- Purpose: joins a landing leg to a skid under a cargo drone.
- The skid is a carbon tube, 19.95 mm outside, and runs straight through. The leg is a carbon tube, 17.95 mm outside, square to the skid, with its end 12 mm from the skid's axis.
- Each skid carries two legs, which must stand parallel. For this a 2.6 mm hole is jig-drilled in the skid's wall at each leg, a quarter turn round from the leg.
- Hard landing: about 400 N along the leg, with side loads when the skid slides.
- The leg stays in this part for good. A worn skid must be replaceable.
- It works close to the ground, in mud and wet.
- 400 a year.

A skid wears out and a leg doesn't, so the two are held differently. The leg is bonded into a closed branch, 34 mm deep. Its end rests on a floor at least 2 mm thick, which takes the 400 N directly, not through the glue. The skid passes through a slit sleeve, 26 mm long, that one M3 screw closes.

Clamping alone wouldn't set the angle. An M4 set screw with a dog point enters the skid's 2.6 mm hole, so both legs on a skid come out parallel without a fixture, and the skid can't creep through the sleeve.

Sleeve and branch have 2.5 mm walls. A square shoulder joins them, so the branch stands on full metal and not on a thin round wall. All of it is milled from 6061 bar, with the set screw's thread tapped in a jig, then tumbled and anodised.

The part in FreeCAD (millimetres):

```python
"""Skid tee."""

import math

import FreeCAD as App
import Part
from FreeCAD import Vector

LEAD_IN = 0.5
CLEAR = {3: 3.4, 4: 4.5}
SET_SCREW = (4, 6)
CLAMP_W, CLAMP_OUT, CLAMP_SCREW_OUT, CLAMP_FILLET, CLAMP_SPOT = 12, 7.5, 3.5, 5.5, 6
SLIT_W = 1.5
SKID_D = 20
LEG_D = 18
TEE_D, TEE_W, TEE_TOP, TEE_BRANCH_D, TEE_L, TEE_SEAT = 25, 26, 13, 23, 46, 12
X, Y, Z = Vector(1, 0, 0), Vector(0, 1, 0), Vector(0, 0, 1)


def drill(part, at, way, d, depth):
    """A plain hole in the piece being built."""
    return part.cut(Part.makeCylinder(d / 2, depth, at, way))


def seat(part, at, way, d, depth):
    """A bore with a lead-in."""
    part = drill(part, at, way, d, depth)
    return part.cut(Part.makeCone(d / 2 + LEAD_IN, d / 2, LEAD_IN, at, way))


def sleeve_outline(d, y, shoulder):
    """A round sleeve with a lug toward +X, and a square shoulder toward +Z."""
    r, f, h = d / 2, CLAMP_FILLET, CLAMP_W / 2
    reach = r + CLAMP_OUT

    # fillet between the round and the lug
    low = Vector(math.sqrt((r + f) ** 2 - (h + f) ** 2), y, -h - f)
    to_round = Vector(-low.x, 0, -low.z).normalize()
    to_middle = (to_round + Z).normalize()
    round_end = low + to_round * f
    lug_start = low + Z * f

    # fillet between the shoulder and the lug
    high = Vector(r + f, y, h + f)
    lug_end = high - Z * f
    shoulder_start = high - X * f

    left = Vector(-r, y, 0)
    edges = [
        Part.Arc(left, Vector(0, y, -r), round_end).toShape(),
        Part.Arc(round_end, low + to_middle * f, lug_start).toShape(),
    ]
    points = [lug_start, Vector(reach, y, -h), Vector(reach, y, h), lug_end]
    edges += Part.makePolygon(points).Edges
    edges.append(Part.Arc(lug_end, high - (X + Z).normalize() * f, shoulder_start).toShape())
    points = [shoulder_start, Vector(r, y, shoulder), Vector(-r, y, shoulder), left]
    edges += Part.makePolygon(points).Edges
    return Part.Face(Part.Wire(edges))


def slit_clamp(part, d, length):
    """Slit and M3 screw hole of a sleeve along Y, the lug toward +X, the head toward -Z."""
    slit = Part.makeBox(d / 2 + CLAMP_OUT + 1, length, SLIT_W, Vector(0, -length / 2, -SLIT_W / 2))
    part = part.cut(slit)
    middle = Vector(d / 2 + CLAMP_SCREW_OUT, 0, 0)
    part = drill(part, middle, -Z, CLEAR[3], CLAMP_W)
    part = drill(part, middle - Z * (CLAMP_W / 2), -Z, CLAMP_SPOT, CLAMP_W)
    return drill(part, middle, Z, 3, CLAMP_W)


tee = sleeve_outline(TEE_D, -TEE_W / 2, TEE_TOP).extrude(Y * TEE_W)
tee = tee.fuse(Part.makeCylinder(TEE_BRANCH_D / 2, TEE_L)).removeSplitter()
tee = seat(tee, Vector(0, 0, TEE_L), -Z, LEG_D, TEE_L - TEE_SEAT)
tee = seat(tee, Vector(0, -TEE_W / 2, 0), Y, SKID_D, TEE_W)
# lead-in at the far end of the skid bore
tee = tee.cut(Part.makeCone(SKID_D / 2, SKID_D / 2 + LEAD_IN, LEAD_IN, Vector(0, TEE_W / 2 - LEAD_IN, 0), Y))
tee = drill(tee, Vector(0, 0, 0), -X, SET_SCREW[0], TEE_D)
tee = slit_clamp(tee, TEE_D, TEE_W)

result = tee.removeSplitter()
Part.show(result)
```
